Turned by hand through one and a half turns, this spindle opens or shuts the 5 mm air duct of a vacuum pump's gas ballast, and must stay where it is set. Heights count from the housing face in which the duct ends: the aluminium valve body above has a chamber 16 mm wide and 5 mm high, an M10 × 1 thread from 5 to 11.5, a 9 mm passage, and an 8 mm bore from 14.4 to 18.5; the spindle enters the body from below and needs a firm stop at each end of its 1.5 mm lift. A knob with a socket 7.7 mm wide, 5.2 mm across its flats and 4 mm deep sits on it from 19 up and is held by an M3 screw; the shut duct is under vacuum, room air and moisture surround the rest, and 2,400 a year are built.

Both end stops are at the spindle's lower end. Shut, its nose lands on the housing, so a 7 × 2 O-ring round the nose is squeezed to 1.6 and no further, however hard the knob is turned. Open, the head's top, at 3.5, meets the chamber's roof at 5, which gives the 1.5 mm lift. The head is 13 wide and leaves 1.5 mm all round for the air.

I turn it from brass, which does not rust and runs in an aluminium thread without seizing.

A second O-ring, 5.5 × 1.5, seals the 7.9 mm shank, and its friction keeps the setting. Its groove lies at 15.5 and rises to 17, so it stays inside the 8 mm bore. On its groove the ring is 8.6 across and passes the 9 mm core of the thread untouched during assembly. Two flats 5 mm apart turn with the knob, and an M3 thread in the end holds it.

The model, in CadQuery:

```python
"""Ballast spindle."""

import cadquery as cq

PITCH = {3: 0.5, 4: 0.7, 5: 0.8, 6: 1, 8: 1.25, 12: 1.75}
PLAY = 0.05
CHAMBER_D = 16
CHAMBER_H = 5
SPINDLE_M = 10
SPINDLE_BORE = 8
BALLAST_LIFT = 1.5
SPINDLE_L = 23
SPINDLE_END = 7.5
SPINDLE_FLAT = 5
KNOB_SEAT = 4


def level(z):
    return cq.Workplane("XY", origin=(0, 0, z))


def tapped(plane, d, depth):
    """Blind threads; the tap drill goes two pitches further."""
    thread = plane.circle(d / 2).extrude(-depth)
    drill = plane.circle((d - PITCH[d]) / 2).extrude(-(depth + 2 * PITCH[d]))
    return thread.union(drill)


def turned(profile):
    """Revolves points (r, z) about z."""
    return cq.Workplane("XZ").polyline(profile).close().revolve(360, (0, 0, 0), (0, 1, 0))


NOSE_D, NOSE_L, LIP_D, LIP_L, HEAD_TOP, THREAD_TOP, SPINDLE_RING = 7, 1.6, 7.5, 0.5, CHAMBER_H - BALLAST_LIFT, CHAMBER_H + 4.5, 15.5

m, r, head = SPINDLE_M / 2, SPINDLE_BORE / 2 - PLAY, CHAMBER_D / 2 - 1.5
spindle = turned([
    (0, 0), (LIP_D / 2, 0), (LIP_D / 2, LIP_L), (NOSE_D / 2, LIP_L), (NOSE_D / 2, NOSE_L), (head, NOSE_L), (head, HEAD_TOP),
    (m - 0.7, HEAD_TOP), (m - 0.7, HEAD_TOP + 2), (m, HEAD_TOP + 2), (m, THREAD_TOP - 0.55),
    (r, THREAD_TOP), (r, SPINDLE_L - KNOB_SEAT), (SPINDLE_END / 2, SPINDLE_L - KNOB_SEAT), (SPINDLE_END / 2, SPINDLE_L), (0, SPINDLE_L),
])

ring = level(SPINDLE_RING - 1).circle(SPINDLE_M / 2).circle((SPINDLE_BORE - 2.4) / 2).extrude(2)
flats = (
    level(SPINDLE_L)
    .pushPoints([(0, side * (SPINDLE_FLAT + 4) / 2) for side in (-1, 1)])
    .rect(12, 4)
    .extrude(-KNOB_SEAT)
)

result = spindle.cut(ring).cut(flats).cut(tapped(level(SPINDLE_L), 3, 5.5))
```
